The open, cored front of a die-cast regulator body needs a clean face that also holds the gauge's window in place, 20,000 times a year. The front face, our datum, is 51 mm wide and runs from 31 mm below to 39 mm above the port axis, with a pocket 43 mm wide; in the pocket's side walls are four windows, 4 mm deep by 6 mm high on the outside and narrowing by 2 degrees a side to 3.7 by 5.7 mm at the pocket, centred 5.5 mm behind the face and 20 mm above and below the axis. The clear pane, 31.6 by 29.6 mm, is centred on the axis and curves forward to 13.5 mm on a 46 mm radius; its side ears, 36 mm across, have their front at 6.5 mm. Screw heads beside the body must stay free, so 54 mm is the greatest width. It sees only handling loads, indoors at 0 to 50 °C.

With no pressure to carry, this is a thin shell, and ABS moulds to a good surface. It has 2 mm walls, matches the body's 51 mm width and follows the pane's 46 mm curve.

Four hooks hang from the inside of the front wall and catch in the body's windows, so no screws are needed. Each bends about 0.5 mm over 9.8 mm of free length, under 2% strain. They catch 3.86 mm behind the body's face, which leaves a gap of 0.2 mm behind the window's edge, as the taper brings that edge from 3.5 to 3.66 mm. Hooks set without regard to the taper, at 3.7 mm, would have only 0.04 mm, and the tolerances of casting and moulding can use that up and keep them from snapping home.

Around the pane the front is sunk to a flat 8.5 mm from the body. The 2 mm wall there has an opening of about 32 by 30 mm and overlaps each ear by 2 mm, so the cover traps the window. The cavity forms both flat and opening, with 1 degree of draft.

The part in build123d (millimetres):

```python
"""Gauge cover."""

from math import radians, tan
from build123d import *

DRAFT = 1
DEEP_DRAFT = 0.55
PLAY = 0.2  # a side, between mouldings
PITCH, CORE_W = 62, 51
HALF = PITCH / 2
REG_TOP_Z = 39
LUB_TOP_Z = 31
POCKET_W = 43
HOOK_Y, HOOK_Z, HOOK_WINDOW = 25.5, 20, (4, 6)
WINDOW_TAPER = 0.16  # a side, from the window's outside to the pocket, where the hooks catch
COVER_R = 46
COVER_DEPTH = 13.5
COVER_WALL = 2
COVER_BOTTOM_Z = -30.6
SEAM = 0.6
GAUGE_OPENING = (32, 30)
DIAL_DEPTH = 8.5
CUT, KEEP = Mode.SUBTRACT, Mode.INTERSECT
TO_FRONT = Rot(90, 0, 0)


def lean(length, angle=DEEP_DRAFT):
    return abs(length) * tan(radians(angle))


def turned(*outline, mode=Mode.ADD):
    """Revolves an outline of (r, z) about z."""
    with BuildSketch(Plane.XZ) as section:
        Polygon(*outline, align=None)
    add(Solid.revolve(section.sketch.face(), 360, Axis.Z), mode=mode)


def prism(plane, width, *outline, mode=Mode.ADD):
    """Extrudes an outline evenly to both sides of a plane."""
    with BuildSketch(plane.offset(-width / 2)) as section:
        Polygon(*outline, align=None)
    add(Solid.extrude(section.sketch.face(), plane.z_dir * width), mode=mode)


def peg(d, start, end, taper=0, mode=Mode.ADD):
    """A round boss or hole along z, d across at its start and narrowing toward its end."""
    turned((0, start), (d / 2, start), (d / 2 - lean(end - start, taper), end), (0, end), mode=mode)


def pad(w, h, start, end, taper=0, corner=0, mode=Mode.ADD):
    """A rectangular boss or pocket along z, w by h at its start and narrowing toward its end."""
    with BuildPart() as feature:
        with BuildSketch():
            RectangleRounded(w, h, corner) if corner else Rectangle(w, h)
        extrude(amount=abs(end - start))
        if taper:
            draft(feature.faces().sort_by(Axis.Z)[1:-1], Plane.XY, taper)
    add(Pos(0, 0, start) * Rot(180 * (end < start), 0, 0) * feature.part, mode=mode)


def corners(room, axis=Axis.Z):
    """The edges of a cored room, without those of its mouth, which lies lowest along the axis."""
    return room.edges() - room.faces().sort_by(axis)[0].edges()


def cover_form(inset=0, size=None, middle=(REG_TOP_Z + COVER_BOTTOM_Z) / 2, start=0):
    """A block with the covers' curved front; z points forward from the body's face, y up."""
    w, h = size or (CORE_W, REG_TOP_Z - COVER_BOTTOM_Z)
    with BuildPart() as form:
        with Locations((0, middle)):
            pad(w - 2 * inset, h - 2 * inset, start, COVER_DEPTH + 1, DRAFT)
        with Locations(Pos(0, 0, COVER_DEPTH - COVER_R) * TO_FRONT):
            peg(2 * (COVER_R - inset), -PITCH, PITCH, mode=KEEP)
    return form.part


def cover_shell():
    x, catch = POCKET_W / 2, HOOK_Y + HOOK_WINDOW[0] / 2 - WINDOW_TAPER - HALF - PLAY
    with BuildPart() as cover:
        add(cover_form())
        fillet(cover.faces().filter_by(GeomType.CYLINDER).edges(), 0.8)
        with BuildPart(mode=CUT):  # decorative groove, 31 mm above the port axis
            with Locations((0, LUB_TOP_Z)):
                pad(PITCH, SEAM, 0, COVER_DEPTH + 1)
            add(cover_form(SEAM), mode=CUT)
        with BuildPart(mode=CUT) as room:
            add(cover_form(COVER_WALL))
            fillet(corners(room), COVER_WALL / 2)
        with BuildPart(mode=Mode.PRIVATE) as hook:
            prism(Plane.XZ, HOOK_WINDOW[1], (-1.7, 7), (0.5, 7), (0.4, 0), (-0.3, 0), (-0.3, catch), (0.35, catch), (0.35, catch - 0.6),
                  (-0.6, catch - 3), (-1.5, catch - 3))
            pad(6, HOOK_WINDOW[1] - 2 * PLAY, 7, catch - 3, DEEP_DRAFT, mode=KEEP)
        with GridLocations(0, 2 * HOOK_Z, 1, 2), PolarLocations(x, 2):
            add(hook.part)
    return cover.part


w, h = GAUGE_OPENING
with BuildPart() as cover:
    add(cover_shell())
    with BuildPart():
        add(cover_form(COVER_WALL / 2))
        pad(PITCH, h + 4 * COVER_WALL, COVER_DEPTH, DIAL_DEPTH - COVER_WALL, mode=KEEP)
        with BuildPart(mode=CUT) as bays:  # above and below the gauge's frame
            add(cover_form(COVER_WALL))
            pad(PITCH, h + 2 * COVER_WALL, COVER_DEPTH, 0, DRAFT, mode=CUT)
            fillet(bays.edges(Select.NEW).filter_by(GeomType.ELLIPSE), COVER_WALL / 2)
    pad(PITCH, h + PLAY, COVER_DEPTH + 1, DIAL_DEPTH, DRAFT, mode=CUT)
    pad(w + PLAY, h + PLAY, COVER_DEPTH + 1, 0, DRAFT, mode=CUT)

result = cover.part
```
